This shaft takes a motor's torque from a tooth clutch to an overhung bevel pinion in the drive of a pipe crawler. Each crawler has two, so 2,400 a year are needed.

All distances run from the front face of the front bearing.
- Bearings: two 609 (bore 9 mm, 7 mm wide), at 0 to 7 and 21 to 28 mm behind.
- Pinion: ahead of the datum, with an 8 mm bore 10.4 mm deep and a 3 mm cross pin at 5 mm.
- Clutch hub: from 30.5 to 40 mm behind, bore 8.02 mm with a flat at 7.02 mm across, and an M3 set screw at 33 mm. Behind 40 mm turns the clutch's other half, which the shaft must never touch.
- Torque up to 5.8 N m; tooth force 780 N, 14 mm ahead.
- Clean, dry gas; both directions.

Just ahead of the front bearing, 780 N on 14 mm bends an 8 mm section with about 220 MPa, reversed at every turn, and the cross hole for the pinion's pin weakens the shaft further. That asks for an alloy steel, so the shaft is turned from 42CrMo4, quenched and tempered to a tensile strength of at least 1,100 MPa; annealed, it is hardly stronger than a plain carbon steel.

Diameters fall from the middle to both ends. A 12 mm collar, 14 mm long, sets the distance between the bearings. The 9 mm seats follow, then 8 mm ends, over which each bearing slides freely until it reaches its seat.

At the front a 3 mm cross hole takes the pinion's pin; the pin sees 5,800 / 8 = 725 N at each side. At the rear a milled flat, 9 mm long, drives the clutch hub and gives its set screw a flat seat. The shaft ends 0.5 mm short of the clutch's parting face, so the other half turns freely when the clutch is open. Total length is 49.5 mm.

The part in CadQuery (millimetres):

```python
"""Pinion shaft. z = 0 at the front face of the front bearing, z forward. It ends inside the clutch hub, which stops at the end of the flat."""

import cadquery as cq

PINION_BLOCK_Y, PINION_BLOCK_T, MOTOR_PLATE_Y, MOTOR_PLATE_T = -76, 30, -26, 10
PINION_FRONT = PINION_BLOCK_Y - PINION_BLOCK_T / 2
PINION_SEAT = 28
CLUTCH_FACE = 30
CLUTCH_END = 39.5
PIN_Y = -96  # cross pin of the bevel pinion

motor = PINION_FRONT - (MOTOR_PLATE_Y + MOTOR_PLATE_T / 2)
rear, end = -PINION_SEAT, motor + CLUTCH_FACE + 0.5

shaft = (
    cq.Workplane("XZ")
    .polyline([(0, end), (3.5, end), (3.99, end + 0.5), (3.99, rear), (4.5, rear + 0.5), (4.5, rear + 7), (6, rear + 7), (6, -7), (4.5, -7), (4.5, -0.7), (3.99, -0.2), (3.99, 9.5), (3.5, 10), (0, 10)])
    .close()
    .revolve(360, (0, 0), (0, 1))
)
flat = (
    cq.Workplane("XY", origin=(2.98, 0, end))
    .box(5 - 2.98, 10, motor + CLUTCH_END - end, centered=(False, True, False))
)
pin_hole = cq.Workplane("XZ", origin=(0, 5, PINION_FRONT - PIN_Y)).circle(3 / 2).extrude(10)

result = shaft.cut(flat).cut(pin_hole)
```
